- One of two upright sides that hold a generator set's radiator and charge-air cooler together. The pack, about 330 kg dry, is lifted by both sides.
- Datum: x from the radiator's outlet face toward the fan, z from the fan's axis, y from the pack's middle.
- Tank ends at y = 697 have M8 threads at z = ±706 and ±750 (x = 43), and at z = ±651 (x = 111 and 161).
- The cores stop at y = 672. Air must not slip past them.
- A shroud panel lies outside, from x = 138, with five M8 screws at x = 165, z = 0, ±276 and ±550.
- A foot's upright leg stands outside, from z = −857 to −762.
- A shackle with a 16 mm pin must lift from above the filler cap, whose top is at z = 884.
- Indoors, in warm moving air. 400 a year.

This plate is frame, air seal and lifting point in one. I cut it from 3 mm S235, fold it once, weld it to its foot and powder coat both.

It is 195 mm wide and 1,767 mm high, long enough to lap the foot by 70 mm. A 40 mm flange turns inward along the outlet edge. It covers the 25 mm gap beside the cores, which would otherwise let air bypass them, and it stiffens the long edge. It does not seal by itself: its inner face stands 4 mm off the radiator's outlet face, and air could leave through that slot. So I stick a strip of soft closed-cell silicone foam, 30 mm thick and 30 mm wide, to the coated plate beside each core, over the core's full height; the 25 mm gap squeezes it by 5 mm. The strips' middles lie at x = 43 and x = 120, clear of the shroud's weld nuts. Silicone stands the hot end of the charge-air cooler, where the air can enter at over 150 °C.

Thirteen 10 mm holes take the M8 screws of tanks and shroud. At the eight tank screws, 2 mm of play absorbs the error of welded cores; the five for the shroud have weld nuts behind them.

Above the tanks the plate narrows along a slanted edge to 87 mm at its top, which carries the 17 mm shackle hole at z = 913, clear of the cap. At least 13 mm of metal surrounds the hole. Half the pack is 1,620 N, and 1,620 / (2 × 13 × 3) = 21 MPa in shear. That holds for an upright pull only. Slings led to one hook also pull the 3 mm sheet sideways, at 45° with another 1,620 N, and would bend it. So the pack is lifted with a spreader beam that sets the slings 1,400 mm apart, and a label on the plate's outside, below the hole, says "Lift only with a 1,400 mm spreader beam".

There is also one spare 7 mm hole.

CAD program (OpenSCAD, mm):

```openscad
// Near side plate, on the -y side of the pack.
// x = 0 lies 585 mm from the radiator's outlet face, toward the fan: x here is the brief's x less 585.

$fn = 96;
eps = 0.1;

SIDES = [-1, 1];  // lower end, upper end
PACK_Y = 700;
PLATE_T = 3;
PLATE_X = [-592, -397];
PLATE_Z = [-832, 935];
WATER_BOLTS = [[-542, 706], [-542, 750]];
AIR_BOLTS = [[-474, 651], [-424, 651]];
SHROUD_BOLTS = [for (z = [-550, -276, 0, 276, 550]) [-420, z]];
PLATE_SPARE = [-461, 729];

FLANGE = 40;  // covers the gap beside the cores; foam strips stuck inside the plate seal it
BEND_R = PLATE_T;  // inside radius
CORNER_R = 20;

x0 = PLATE_X[0];
x1 = PLATE_X[1];
z0 = PLATE_Z[0];
z1 = PLATE_Z[1];

function both_ends(places) = [for (s = SIDES, p = places) [p[0], s * p[1]]];

function arc(centre, r, from, to, steps = 24) =
    [for (i = [0:steps])
        let (a = from + (to - from) * i / steps)
        centre + r * [cos(a), sin(a)]];

// Round holes through the plate; each place is (x, z).
module holes(places, d) {
    for (p = places)
        translate([p[0], -PACK_Y - eps, p[1]])
            rotate([-90, 0, 0])
                cylinder(d = d, h = PLATE_T + 2 * eps);
}

// Sheet with its flange along the x0 edge, a little long at the top and at x1.
module folded() {
    bend = [x0 + BEND_R + PLATE_T, -PACK_Y + BEND_R + PLATE_T];
    translate([0, 0, z0])
        linear_extrude(z1 - z0 + eps)
            polygon(concat(
                [[x0, FLANGE - PACK_Y]],
                arc(bend, BEND_R + PLATE_T, 180, 270),
                [[x1 + eps, -PACK_Y], [x1 + eps, PLATE_T - PACK_Y]],
                arc(bend, BEND_R, 270, 180),
                [[x0 + PLATE_T, FLANGE - PACK_Y]]
            ));
}

// Trims the top, the x1 edge and the sloping corner; runs past the sheet elsewhere.
module outline() {
    over = 2 * CORNER_R;
    rotate([90, 0, 0])
        linear_extrude(PACK_Y + eps)
            offset(r = CORNER_R) offset(delta = -CORNER_R)
                polygon([
                    [x0 - over, z0 - over],
                    [x1, z0 - over],
                    [x1, 770],
                    [-505, z1],
                    [x0 - over, z1]
                ]);
}

difference() {
    intersection() {
        folded();
        outline();
    }
    holes(concat(both_ends(concat(WATER_BOLTS, AIR_BOLTS)), SHROUD_BOLTS), 10);
    holes([[-518, 913]], 17);  // for a lifting shackle, upright pull only
    holes([PLATE_SPARE], 7);
}
```
